Inside an optical encoder, the gap between its metal housing and its main board must be closed against dust, and a light emitter must be held over the turning disc's tracks. Taking the housing's rear face as zero, there is a 46.1 mm recess with a 1 mm rim, a fixed board reaching 21.4 mm from the axis, a 33.2 mm glass disc from 2.5 to 3.5 mm, and the main board at 5 mm, with a 7.6 mm window 14.5 mm below the axis and two M2 screws 20.7 mm to either side. The emitter is a 4.7 mm can whose lens ends 4.8 mm ahead of its flange and should stand 0.8 mm behind the disc, centred on the window, at about 100 °C; 100,000 encoders are built a year.

Closing the gap and holding the emitter can be one moulding. Glass-filled PBT keeps its size in the heat, and the emitter's place depends on that.

The ring is 46 mm across halfway up and tapers to 45.92 mm at its foot, so it drops into the recess with about 0.16 mm of play. It is 5 mm high to carry the board. Its wall is about 1.2 mm, which clears the fixed board inside. Two 4.4 mm bosses on the wall let the M2 screws pass.

From the wall an arm 1 mm thick reaches in over the tracks. It lies from 4 to 5 mm, half a millimetre behind the disc. On it stands a 7 mm boss that goes up through the board's window and ends at 9.1 mm. The emitter's flange rests there, and its lens comes down to 4.3 mm, 0.8 mm from the glass.

Outside, the mould parts halfway up the wall, so flash there stays clear of both the housing's rim and the board. Inside, the core meets the other half level with the wall's top, where the board lies, so that edge and the arm's must be kept free of flash.

The part in CadQuery (millimetres):

```python
"""Dust ring. Closes the gap between housing and main board, and holds the emitter behind the disc."""

import cadquery as cq

CLEAR = {2: 2.2, 2.5: 2.9, 3: 3.4, 4: 4.5}
TRACK_R = 14.5
DUST_RING_D, DUST_RING_H, DUST_RING_T, DUST_BOSS_D, DUST_SCREW_X = 46, 5, 1.2, 4.4, 20.7
ARM_T = 1
LED_BOSS_D = 7
LED_D = 4.7
LED_SEAT = 9.1
DUST_SCREWS = [(-DUST_SCREW_X, 0), (DUST_SCREW_X, 0)]

DUST_PARTING_Z = DUST_RING_H / 2

r, arm = DUST_RING_D / 2, DUST_RING_H - ARM_T
ring = (
    cq.Workplane("XZ")
    .polyline([
        (r - 0.04, 0),
        (r, DUST_PARTING_Z),
        (r - 0.04, DUST_RING_H),
        (r - DUST_RING_T - 0.08, DUST_RING_H),
        (r - DUST_RING_T + 0.02, 0),
    ])
    .close()
    .revolve(360, (0, 0, 0), (0, 1, 0))
)

for x, y in DUST_SCREWS:
    boss = cq.Solid.makeCone(DUST_BOSS_D / 2 - 0.1, DUST_BOSS_D / 2, DUST_RING_H, pnt=cq.Vector(x, y, 0))
    ring = ring.union(cq.Workplane(obj=boss))
ring = ring.cut(cq.Workplane("XY").pushPoints(DUST_SCREWS).circle(CLEAR[2] / 2).extrude(DUST_RING_H))

arm_r = LED_BOSS_D / 2 + 0.6
led_arm = (
    cq.Workplane("XY", origin=(0, 0, arm))
    .moveTo(arm_r, -TRACK_R)
    .threePointArc((0, arm_r - TRACK_R), (-arm_r, -TRACK_R))
    .lineTo(-arm_r, -r)
    .lineTo(arm_r, -r)
    .close()
    .extrude(ARM_T)
    .intersect(cq.Workplane("XY").circle(r - DUST_RING_T / 2).extrude(DUST_RING_H))
)
led_boss = cq.Solid.makeCone(
    LED_BOSS_D / 2, LED_BOSS_D / 2 - 0.1, LED_SEAT - DUST_RING_H, pnt=cq.Vector(0, -TRACK_R, DUST_RING_H)
)

result = (
    ring.union(led_arm)
    .union(cq.Workplane(obj=led_boss))
    .cut(cq.Workplane("XY").center(0, -TRACK_R).circle(LED_D / 2 + 0.03).extrude(LED_SEAT))
)
```
